This floor panel ties together the cabinet of a benchtop oven; rails on top take the bending between chamber legs and feet. Measured from its centreline (x), front edge (y) and underside (z), it meets a front plate with a 20 mm deep flange on top, a partition at x -177 and a wrap at x 177, both with 1 mm flanges that turn in to x ±158 at y 354, and a back panel at y 355; 3.5 mm tapping screws enter from the partition at y 80 and 276, z 11, from the back at x 0, z 11, and from beneath at x 167, y 30, 178 and 326. M4 foot studs pass at x -160 and 144, y 32 and 324, and M4 leg screws at y 66 and 191, fixed at x -129.5 and sliding 0.8 mm at x 129.5. The front plate and the rails are spot-welded to it, and two M4 earth studs are welded on top at x ±60, y 300; 400 a year.

Rails and feet clamp this panel between them, so it locates the cabinet's walls but hardly bends. Steel DC01, 1 mm thick, is enough. It is laser-cut and folded, and powder-coated only once the front plate, rails and earth studs are welded on, with the studs masked so that the earth rings meet bare metal.

Three edges turn up 20 mm and give the partition, wrap and back panel something to lie on. The front edge stays flat, because the front plate's flange rests there. The side flanges start at y 21, 1 mm behind that flange, and stop at y 353, 1 mm short of the flanges that turn in from partition and wrap. The rear flange is 314 mm wide and ends 1 mm beside them.

The tapping screws bite in 2.6 mm pilot holes. Foot studs and the fixed leg screws pass through 4.5 mm holes. The sliding screws get 6.5 mm, which leaves an M4 screw 1.25 mm each way for the 0.8 mm that the hot chamber grows.

CAD program (build123d, mm):

```python
"""Base. Its underside lies at z 17, the height of the feet; x and y are the brief's."""

from build123d import *

SKIN = 1
HALF, DEPTH, BOTTOM, TOP = 178, 356, 17, 406
INSIDE, REAR = HALF - SKIN, DEPTH - SKIN
FLANGE, SCREW_LINE = 20, 11
CLEAR_M4 = 4.5
PILOT = 2.6
FOOT_X = -8
FOOT_PITCH = (304, 292)
SLIDING = 6.5
RING = 275
LEG_W = 16
LEG_X = (RING - LEG_W) / 2
FRAME_YS = (46, 171)
TOE_SCREW = 20
BACK = Rot(-90, 0, 0)
LEFT = Rot(90, -90, 0)
DOWN = Rot(180, 0, 0)
FEET = [Pos(FOOT_X, DEPTH / 2, BOTTOM) * p * DOWN for p in GridLocations(*FOOT_PITCH, 2, 2)]
FIXED_TOES, SLIDING_TOES = ([Pos(x, y + TOE_SCREW, BOTTOM) * DOWN for y in FRAME_YS] for x in (-LEG_X, LEG_X))
BACK_SCREWS = [Pos(x, DEPTH, z) * BACK for xs, zs in [((SCREW_LINE - HALF, HALF - SCREW_LINE), (61, 211, 361)), ((0,), (BOTTOM + SCREW_LINE, TOP - SCREW_LINE))]
               for x in xs for z in zs]
SIDE_SCREWS = [Pos(-HALF, y, z) * LEFT for y in (80, 276) for z in (BOTTOM + SCREW_LINE, TOP - SCREW_LINE)]
WRAP_SCREWS = [Pos(HALF - SCREW_LINE, y, BOTTOM - SKIN) * DOWN for y in (30, 178, 326)]
CUT = Mode.SUBTRACT


def fold(plane, path, start, end, t=SKIN, r=None):
    """Folded sheet from start to end across the plane; the metal lies to the left of the path."""
    corners, way = [Vector(p) for p in path], sum(plane.z_dir)
    left = [(b - a).normalized().rotate(Axis.Z, 90) for a, b in zip(corners, corners[1:])]
    middle = [p + (m + n) * (t / 2 / (1 + m.dot(n))) for p, m, n in zip(corners, left[:1] + left, left + left[-1:])]
    with BuildSketch(plane.offset(way * start)) as section:
        with BuildLine():
            FilletPolyline(*middle, radius=(r or t) + t / 2)
        trace(line_width=t)
    extrude(section.sketch, end - start, dir=plane.z_dir * way)


def slab(w, h, z0, z1, r=0, mode=Mode.ADD):
    with BuildSketch(Plane.XY.offset(z0)) as outline:
        RectangleRounded(w, h, r) if r else Rectangle(w, h)
    add(extrude(outline.sketch, z1 - z0, mode=Mode.PRIVATE), mode=mode)


def boss(d, z0, z1, mode=Mode.ADD):
    with Locations((0, 0, (z0 + z1) / 2)):
        Cylinder(d / 2, abs(z1 - z0), mode=mode)


def pierce(places, d, frame=Pos()):
    """Holes through the sheet at these places, for a piece that stands at frame."""
    with Locations(*[frame.inverse() * p for p in places]):
        boss(d, -9, 2, CUT)


with BuildPart() as base:
    with Locations((0, REAR / 2 - SKIN)):
        slab(2 * INSIDE - 4 * SKIN, REAR - 2 * SKIN, BOTTOM, BOTTOM + SKIN)
    fold(Plane.XZ, [(-INSIDE, BOTTOM + FLANGE), (-INSIDE, BOTTOM), (INSIDE, BOTTOM), (INSIDE, BOTTOM + FLANGE)], FLANGE + 1, REAR - 2 * SKIN)
    fold(Plane.YZ, [(0, BOTTOM), (REAR, BOTTOM), (REAR, BOTTOM + FLANGE)], FLANGE - INSIDE, INSIDE - FLANGE)
    pierce(BACK_SCREWS + SIDE_SCREWS + WRAP_SCREWS, PILOT)
    pierce(FEET + FIXED_TOES, CLEAR_M4)
    pierce(SLIDING_TOES, SLIDING)

result = base.part
```
